Front half of the insulating case of a busbar current transformer. Datum: window centre on the case's mid-plane; x right, y up, z forward, in mm.

1. Window passes a bar pack 30 x 125 at 105 °C, 720 V.
2. Encloses a ring coil: centreline 60 x 143.5, corners R10, section 10.5 wide, 32.4 deep, with 5.6 in front for foam.
3. Meets a rear half 100 x 160 outside; four 2.5 x 10 thread-forming screws at (±44.5, ±75), two from each face.
4. Carries five M4 clamp screws and nuts along x at z = 28.1: left y = 0, ±35, 300 N each; right y = ±23.5, 450 N each, outward. Their 6.8 diameter, 7.5 long caps retract to x = ±15.5.
5. Four M4 studs (collar 7 square, shoulder 5.5) seat at z = 33.5: (±10, 73.2), (43.2, ±10); 1.2 N m.
6. M3 standoffs and covers, 33.5 x 13, seat at z = 29: (0, 73.2), (43.2, 0). A nut ISO 4032 M3, 5.5 across flats, holds each standoff from inside.
7. 20,000 a year.

The clamps load this shell for years beside a hot bar, so it is injection moulded in glass-filled PA6-GF30 V0, with 2.2 mm walls and 0.6° draft.

The seam is stepped: the shell reaches 2 mm past the mid-plane on the left and stops 2 mm short on the right. A 1.2 mm lap closes the straight path from bar to coil.

Each clamp screw runs in a guide 11 mm wide on the face. A 7.2 mm slot stops the 7 mm nut turning, and a bridge takes its outward push. A nest 3 mm deep lets the cap retract. Side cores form the nest and the screw's hole. Saddles keep the coil centred, and the end ones brace the window's R1.5 corners.

The studs stand on 4.5 mm towers above 5 mm plinths, which lengthens the surface path to the bar. Under each 2.2 mm roof a 7.2 mm square pocket holds the collar against the spanner.

CAD program (CadQuery, mm):

```python
"""Front shell."""

import math

import cadquery as cq

WIDTH, HEIGHT, FACE, CORNER_R = 100, 160, 24, 4.5
WINDOW_W, WINDOW_H = 38, 127  # CT window for bars up to 125 wide, in a pack up to 30 thick
WINDOW_R = 1.5  # the clamps' load passes round the window's corners
WALL, DRAFT, EDGE_R = 2.2, 0.6, 0.5
SLOPE = math.tan(math.radians(DRAFT))
STEP, LAP, LAP_PLAY = 2, 1.2, 0.2  # the seam lies a step behind the middle on the left, and before it on the right
HOLES_X, HOLES_Y, WELL_D, WELL_FLOOR_D = 89, 150, 5.6, 5.1
BOSS_D, SEAT_Z, CLEAR_D, PILOT_Z, PILOT_D = 7.6, 2.2, 2.8, 6.2, 2.1
MARK_L, MARK_W, MARK_DEEP, MARK_OFF, MARK_OUT = 10.5, 1.5, 0.4, 10.3, 1  # shallow recesses, placed from the corner holes
FIELDS = ((9, (0, -54.5), (68, 0, 2, 1)),  # round fields for the polarity marks: diameter, middle, pattern
          (5.5, (0, 71), (43, 6.5, 2, 2)),
          (5.5, (28, 0), (8, 20, 2, 2)))
RIB_T, RIB_H, RIB_PLAY, RIB_Y = 1.7, 11, 0.5, (64.5, 22, -22, -64.5)  # the end saddles brace the window's corners
LONG_ROW, SHORT_ROW = (35, 0, -35), (23.5, -23.5)
GUIDE_W, GUIDE_H, GUIDE_IN, GUIDE_OUT, RAMP = 11, 7.8, 20, 49, 5
CHANNEL_W, CHANNEL_IN, NOTCH_W, NOTCH_L = 7.5, 33.7, 5, 2.2
NEST_D, NEST_L = 7.2, 3  # the caps back into the guides and open to 31
SLOT_X, SLOT_L, SLOT_W = 26.8, 3.4, 7.2  # for a nut ISO 4032 M4
AXIS_H, M4_CLEAR, M3_CLEAR = 4.1, 4.3, 3.2
M3_AF = 5.5
PLINTH_L, PLINTH_W, PLINTH_H = 33.5, 13, 5
TOWER_W, TOWER_H = 9.8, 4.5  # under each stud: they locate the cover and give 9 mm of clearance and 14 of creepage to the bar
COLLAR_W = 7
POCKET_PLAY = 0.2
SHOULDER_D = 5.5
SHOULDER_PLAY = 0.1
STUD_X = 10
PATH_W, PATH_H, PATH_R = 60, (HEIGHT + WINDOW_H) / 2, 10
CORE_T = 3.1
CORE_W = 25
BUILD = 3.2  # three layers of wire, 1.02 over the enamel, with film between them
CORE_COAT = 0.2  # epoxy
COIL_COAT = 0.3
WOUND = CORE_COAT + BUILD
COATED = WOUND + COIL_COAT
GUIDES = [cq.Location((0, y, FACE), (0, 0, 1), turn) for row, turn in ((LONG_ROW, 180), (SHORT_ROW, 0)) for y in row]
PLINTH_TOP = FACE + PLINTH_H
PLINTHS = [cq.Location((0, 0, 0), (0, 0, 1), turn) * cq.Location((0, (size - PLINTH_W) / 2 - SLOPE * PLINTH_TOP, PLINTH_TOP))
           for size, turn in ((HEIGHT, 0), (WIDTH, -90))]
STUDS = [plinth * cq.Location((x, 0, 0)) for plinth in PLINTHS for x in (-STUD_X, STUD_X)]


def placed(part, spots):
    """Copies of a part, one at each spot."""
    shape = part.val()
    return cq.Workplane(obj=cq.Compound.makeCompound([shape.moved(spot) for spot in spots]))


def rounded(length, width, radius):
    """A rectangle with round corners, or sharp ones at radius 0."""
    outline = cq.Sketch().rect(length, width)
    return outline.vertices().fillet(radius) if radius else outline


def drafted(length, width, z0, z1, radius=0, opens=False):
    """A block from z0 to z1 that has its sizes at z = 0 and narrows upward by the draft, or opens."""
    start, end = (z1, z0) if opens else (z0, z1)
    grow = SLOPE * (start if opens else -start)
    outline = rounded(length + 2 * grow, width + 2 * grow, radius + grow if radius else 0)
    return cq.Workplane("XY", origin=(0, 0, start)).placeSketch(outline).extrude(end - start, taper=DRAFT)


def frame(inset, z0, z1, opens=False):
    """The case's ring, inset from its outer and window faces."""
    outer = drafted(WIDTH - 2 * inset, HEIGHT - 2 * inset, z0, z1, CORNER_R - inset, opens)
    return outer.cut(drafted(WINDOW_W + 2 * inset, WINDOW_H + 2 * inset, z0, z1, WINDOW_R + inset, not opens))


def loop(over):
    """The core's ring, grown all round its section."""
    height = CORE_W + 2 * over
    outer, inner = [
        cq.Workplane("XY", origin=(0, 0, -height / 2))
        .placeSketch(rounded(PATH_W + 2 * out, PATH_H + 2 * out, PATH_R + out))
        .extrude(height)
        for out in (CORE_T / 2 + over, -CORE_T / 2 - over)
    ]
    return outer.cut(inner).edges("not |Z").fillet(over)


def guide():
    """A channel for the screw's head, a nut slot between two bridges, and a nest for the cap."""
    block = drafted(GUIDE_OUT - GUIDE_IN, GUIDE_W, 0, GUIDE_H).translate(((GUIDE_IN + GUIDE_OUT) / 2, 0, 0))
    block = block.cut(
        cq.Workplane("XZ", origin=(0, GUIDE_W, 0))
        .polyline([(GUIDE_OUT, EDGE_R), (GUIDE_OUT, GUIDE_H), (GUIDE_OUT - RAMP, GUIDE_H)])
        .close()
        .extrude(2 * GUIDE_W)
    )
    for x, length, width in ((GUIDE_OUT, 2 * (GUIDE_OUT - CHANNEL_IN), CHANNEL_W), (CHANNEL_IN, 2 * NOTCH_L, NOTCH_W),
                             (SLOT_X, SLOT_L, SLOT_W), (GUIDE_IN, 2 * NEST_L, NOTCH_W)):
        block = block.cut(drafted(length, width, 0, GUIDE_H, opens=True).translate((x, 0, 0)))
    for x, across, length in ((SLOT_X, M4_CLEAR, CHANNEL_IN - GUIDE_IN), (GUIDE_IN, NEST_D, 2 * NEST_L)):
        block = block.cut(cq.Workplane("YZ", origin=(x - length / 2, 0, AXIS_H)).circle(across / 2).extrude(length))
    return block


def half_case(tower_h, jog):
    # the outer lip stands on the left and the inner on the right; the inner steps over at jog, so the step is lapped too
    right = cq.Workplane("XY").box(WIDTH, 2 * HEIGHT, 2 * STEP, centered=(False, True, True)).translate((-LAP_PLAY / 2, 0, 0))
    beyond = right.translate((jog, 0, 0))
    lip, rebate = (WALL + LAP_PLAY) / 2, (WALL - LAP_PLAY) / 2
    seam = (
        right
        .cut(frame(lip, STEP - LAP, STEP, opens=True))
        .cut(frame(lip, LAP - STEP, STEP - LAP, opens=True).cut(beyond))
        .union(frame(rebate, -STEP, LAP - STEP))
        .union(frame(rebate, LAP - STEP, STEP - LAP).intersect(beyond))
    )

    # saddles back the window's walls, centre the coil and stop it in a knock
    rib = drafted(PATH_W + CORE_T + 2 * (COATED + RIB_PLAY + RIB_T), RIB_T, -RIB_H, 0, opens=True)
    ribs = placed(rib, [cq.Location((0, y, FACE)) for y in RIB_Y]).cut(loop(COATED + RIB_PLAY))

    # corner bosses
    boss = drafted(BOSS_D + WALL, BOSS_D + WALL, 0, FACE, BOSS_D / 2, opens=True)
    corners = [cq.Location((x * (HOLES_X + WALL) / 2, y * (HOLES_Y + WALL) / 2, -STEP)) for x in (-1, 1) for y in (-1, 1)]
    trough = (
        frame(WALL, -STEP, FACE - WALL)
        .faces(">Z").edges().fillet(EDGE_R)
        .cut(placed(boss, corners))
        .cut(ribs)
    )

    shell = (
        frame(0, -STEP, FACE)
        .faces(">Z").edges().fillet(EDGE_R)
        .union(placed(drafted(PLINTH_L, PLINTH_W, -PLINTH_H - WALL, 0), PLINTHS))
        .cut(trough)
        .cut(seam)
    )

    # pockets keep the nut and the collars from turning
    pocket = drafted(M3_AF + POCKET_PLAY, COLLAR_W + POCKET_PLAY, -PLINTH_H, 0, EDGE_R).translate((0, 0, -WALL))
    shell = shell.cut(placed(pocket, PLINTHS))
    if tower_h:
        shell = shell.union(placed(drafted(TOWER_W, TOWER_W, 0, tower_h, 3 * EDGE_R), STUDS))
    pocket = drafted(COLLAR_W + POCKET_PLAY, COLLAR_W + POCKET_PLAY, -PLINTH_H - tower_h, 0, EDGE_R)
    shell = shell.cut(placed(pocket.translate((0, 0, tower_h - WALL)), STUDS))

    shell = shell.union(placed(guide(), GUIDES))

    for side, floor, bore in ((-1, SEAT_Z, CLEAR_D), (1, PILOT_Z, PILOT_D)):  # two case screws go in from each face
        for y in (-HOLES_Y / 2, HOLES_Y / 2):
            x = side * HOLES_X / 2
            shell = shell.cut(cq.Workplane(obj=cq.Solid.makeCone(WELL_FLOOR_D / 2, WELL_D / 2, FACE - floor, cq.Vector(x, y, floor))))
            shell = shell.cut(cq.Workplane("XY", origin=(x, y, -STEP)).circle(bore / 2).extrude(STEP + FACE))

    shell = shell.cut(
        cq.Workplane("XY", origin=(0, 0, FACE))
        .rarray(HOLES_X + 2 * MARK_OUT, HOLES_Y - 2 * MARK_OFF, 2, 2)
        .rect(MARK_W, MARK_L)
        .extrude(-MARK_DEEP)
    )
    shell = shell.cut(
        cq.Workplane("XY", origin=(0, -HOLES_Y / 2 - MARK_OUT, FACE))
        .rarray(HOLES_X - 2 * MARK_OFF, 1, 2, 1)
        .rect(MARK_L, MARK_W)
        .extrude(-MARK_DEEP)
    )
    for across, (x, y), (dx, dy, nx, ny) in FIELDS:
        shell = shell.cut(
            cq.Workplane("XY", origin=(x, y, FACE))
            .rarray(dx, dy or 1, nx, ny)
            .circle(across / 2)
            .extrude(-MARK_DEEP)
        )
    return shell


screw_hole = cq.Workplane("XY").circle(M3_CLEAR / 2).extrude(-PLINTH_H)
stud_hole = cq.Workplane("XY", origin=(0, 0, TOWER_H)).circle((SHOULDER_D + SHOULDER_PLAY) / 2).extrude(-PLINTH_H)

result = half_case(TOWER_H, LAP).cut(placed(screw_hole, PLINTHS)).cut(placed(stud_hole, STUDS))
```
